- Job: be the first thing on a robot vacuum cleaner's bumper to touch furniture, without marking it.
- Seat: the bumper skirt's outer face, an arc about the bumper's centre. Its radius is 168.15 mm at 20 mm above the floor and 168.3 mm at 27.5 mm.
- Just above the seat, the skirt steps out to radius 168.8 mm.
- The skirt's ends lie close to the line across the bumper's centre; the strip should cover most of the arc between them.
- Nothing may stand out beyond radius 172 mm.
- Impact: 2.75 kg at 0.3 m/s, many times a day.
- Dust, damp floors, 5 to 40 °C.
- Yearly need: 60,000.

To touch first, the strip must stand out past the skirt's step at radius 168.8 mm. I let it reach 169.7, which puts 0.9 mm of soft material ahead of the hard edge and stays well inside the limit. That makes it about 1.4 mm thick.

The flanks set how far back the strip runs. One that stops 17 mm ahead of the line across the bumper's centre reaches only √(169.7² − 17²) = 168.85 mm sideways, so a wall alongside meets the skirt's hard step after 0.05 mm. I let it run on to 3 mm ahead of that line, still on the skirt. There it reaches √(169.7² − 3²) = 169.67 mm and stands 0.87 mm ahead of the step.

It is TPE, which yields against furniture, and it is glued to the skirt. The height of 7 mm fills the seat from 20.5 to 27.5 mm, so the step above shields the upper glue edge. Both outer edges are rounded, 0.5 and 0.6 mm, so that they do not catch and peel.

The strip runs nearly half way round, about 520 mm along the arc. I mould it to its curve instead of bending a straight length, so it lies on the skirt without pulling at its ends. The back follows the skirt's slight lean.

CAD program (FreeCAD, mm):

```python
"""Bumper strip. z is the height above the floor and y is forward; the bumper's centre lies at y = 2, not at the origin."""

import math

import FreeCAD as App
import Part
from FreeCAD import Vector

DRAFT = 0.6
BUMPER_Y = 2
SKIRT_R = 168.3
STRIP_LOW, STRIP_HIGH, STRIP_T, STRIP_END = 20.5, 27.5, 1.4, 5  # it ends 3 ahead of the bumper's centre, so that it touches first at the flanks too


def poly(*corners):
    """A polygon in (x, z); a third number rounds that corner."""
    points = [Vector(c[0], 0, c[1]) for c in corners]
    arcs, ends = [], []
    for i, corner in enumerate(corners):
        p = points[i]
        r = corner[2] if len(corner) == 3 else 0
        if not r:
            arcs.append(None)
            ends.append((p, p))
            continue
        u = (points[i - 1] - p).normalize()
        v = (points[(i + 1) % len(points)] - p).normalize()
        half = u.getAngle(v) / 2
        start = p + u * (r / math.tan(half))
        end = p + v * (r / math.tan(half))
        middle = p + (u + v).normalize() * (r / math.sin(half) - r)
        arcs.append(Part.Arc(start, middle, end).toShape())
        ends.append((start, end))
    edges = []
    for i, arc in enumerate(arcs):
        if arc:
            edges.append(arc)
        edges.append(Part.LineSegment(ends[i][1], ends[(i + 1) % len(ends)][0]).toShape())
    return Part.Face(Part.Wire(edges))


# the front half of the ring, about the bumper's centre
section = poly(
    (SKIRT_R - 0.14, STRIP_LOW),
    (SKIRT_R + STRIP_T, STRIP_LOW + 0.4, 0.5),
    (SKIRT_R + STRIP_T - 0.1, STRIP_HIGH - 0.6, 0.6),
    (SKIRT_R, STRIP_HIGH),
)
ring = section.revolve(Vector(0, 0, 0), Vector(0, 0, 1), 180)
ring.translate(Vector(0, BUMPER_Y, 0))

# the block that bounds the strip; its rear face leans forward by the draft
low, high = STRIP_LOW - 1, STRIP_HIGH + 1
slope = math.tan(math.radians(DRAFT))
profile = Part.makePolygon([
    Vector(-175, STRIP_END + (low - STRIP_LOW) * slope, low),
    Vector(-175, 178, low),
    Vector(-175, 178, high),
    Vector(-175, STRIP_END + (high - STRIP_LOW) * slope, high),
    Vector(-175, STRIP_END + (low - STRIP_LOW) * slope, low),
])
block = Part.Face(profile).extrude(Vector(350, 0, 0))

strip = ring.common(block)

result = strip
Part.show(result)
```
